- Turns once for each blow of a striking clock, and drives a small gathering pallet in front of the movement.
- Axial datum: front plate's inner face, forward negative. Plates 2.5 mm thick, 28 mm apart; pivot holes 2.1 mm in front, 1.0 mm behind. End play 0.2 mm.
- Pallet: 1.5 mm square hole, 2 mm thick, rear face at -5.9 mm. It goes on last, from the front, and must come off again.
- Driven by a 64-tooth wheel, module 0.3, 20 degree involute, shift -0.45, 10.8 mm away, teeth from 6.4 to 7.4 mm. Ratio 8 to 1.
- Carries a wheel with a 2.00 mm bore, hub from 19.6 to 22.6 mm, fitted from the rear.
- Torque up to 0.7 N mm, with a sudden stop after the last blow.
- 300 needed a year.

The pallet hangs outside the plate, so the drive must pass through the front bearing. I turn arbor and 8-leaf pinion as one from C45, mill the square, then harden and grind.

The square is 1.46 mm across flats for the 1.5 mm hole. Its corners measure 2.06 mm, and the front pivot has just that diameter, so the square passes the plate. The pallet stops on the square's shoulder at -5.9 mm. A soft taper pin through a 0.65 mm cross hole at -8.25 mm keeps it on and can be pushed out.

The rear pivot carries little and is 0.96 mm, for low friction. Between the pivots the arbor is 1.6 mm, under the 1.92 mm leaf roots, so the hob runs out. That is thinner than the front pivot, so a 2.6 mm collar makes the front shoulder. A second collar at 19.6 mm locates the wheel on its 2.02 mm press seat.

The part in CadQuery (millimetres):

```python
"""Pallet arbor, along z, its front end toward -z. z = 0 lies 12 mm behind the front plate's inner face."""

from math import acos, cos, degrees, pi, radians, sin, tan
import cadquery as cq

SNUG = 0.02
FREE = 0.04


def polar(r, angle):
    return r * cos(radians(angle)), r * sin(radians(angle))


FRONT_IN = -12
BACK_IN = 16
BACK_OUT = 18.5
END_PLAY = 0.2
FRONT, BACK = FRONT_IN + END_PLAY / 2, BACK_IN - END_PLAY / 2  # the arbors' shoulders
BACK_TIP = BACK_OUT - 0.2
PINNED = (0.3, 64, 8, 0.45)
BACKLASH = 0.03


def pinion_of(pair):
    """The pinion's module, leaves, shift and outside diameter; few leaves are topped, to keep a land."""
    m, _, z, shift = pair
    return m, z, shift, round(m * (z + min(2 + 2 * shift, 2.5)), 2)


PALLET_X = 10.6
HUB_L = 3
FINE_HOLE = 1  # for the light pivots
FINE = FINE_HOLE - FREE
SLIM, SEAT, COLLAR = 1.6, 2 + SNUG, 2.6
PALLET_REAR = -17.9
PALLET_SQUARE = 1.5
CLOCK_PIN_HOLE = 0.65
PALLET_PIN_X = PALLET_REAR - 2.35
LEAVES = (-5.9, -3)  # where the pinion begins and ends


def shaft(start, *steps, edge=0.1):
    """A stepped shaft from z = start: each step is a diameter and the z where it ends."""
    ends = [start] + [z for _, z in steps]
    points = [(d / 2, z) for k, (d, _) in enumerate(steps) for z in ends[k:k + 2]]
    (r0, z0), (r1, z1) = points[0], points[-1]
    profile = [(0, z0), (r0 - edge, z0), (r0, z0 + edge), *points[1:-1], (r1, z1 - edge), (r1 - edge, z1), (0, z1)]
    return cq.Workplane("XZ").polyline(profile).close().revolve(360, (0, 0, 0), (0, 1, 0))


def gear(m, z, shift, outside, low_z, high_z, pressure=20):
    """An involute gear from z = low_z to high_z, with a tooth on +x."""
    pitch, alpha = m * z / 2, radians(pressure)
    base, root, tip = pitch * cos(alpha), pitch - m * (1.25 - shift), outside / 2
    thick = m * (pi / 2 + 2 * shift * tan(alpha)) - BACKLASH
    low = max(base, root)
    middle = (low + tip) / 2

    def flank(r, side, turn):
        roll = acos(min(base / r, 1))
        return polar(r, turn + side * degrees(thick / (2 * pitch) + tan(alpha) - alpha - tan(roll) + roll))

    outline = cq.Workplane("XY", origin=(0, 0, low_z)).moveTo(*flank(root, -1, 0))
    for k in range(z):
        turn = 360 * k / z
        if k:
            outline = outline.lineTo(*flank(root, -1, turn))
        if low > root:
            outline = outline.lineTo(*flank(low, -1, turn))
        outline = (
            outline
            .spline([flank(middle, -1, turn), flank(tip, -1, turn)], includeCurrent=True)
            .lineTo(*flank(tip, 1, turn))
            .spline([flank(middle, 1, turn), flank(low, 1, turn)], includeCurrent=True)
        )
        if low > root:
            outline = outline.lineTo(*flank(root, 1, turn))
    return outline.close().extrude(high_z - low_z)


PALLET_ARBOR = (PALLET_PIN_X - 0.8, (2.1 - FREE, FRONT), (COLLAR, FRONT + 0.6), (SLIM, PALLET_X - HUB_L - 0.6),
                (COLLAR, PALLET_X - HUB_L), (SEAT, PALLET_X), (SLIM, BACK), (FINE, BACK_TIP))

arbor = shaft(*PALLET_ARBOR).union(gear(*pinion_of(PINNED), *LEAVES))

# Four flats at the front end
flats = (
    cq.Workplane("XY", origin=(0, 0, PALLET_ARBOR[0]))
    .rect(12, 12)
    .rect(PALLET_SQUARE - FREE, PALLET_SQUARE - FREE)
    .extrude(PALLET_REAR - PALLET_ARBOR[0])
)

# Cross hole for the pin
pin_hole = cq.Workplane("YZ", origin=(-2, 0, PALLET_PIN_X)).circle(CLOCK_PIN_HOLE / 2).extrude(4)

result = arbor.cut(flats).cut(pin_hole)
```
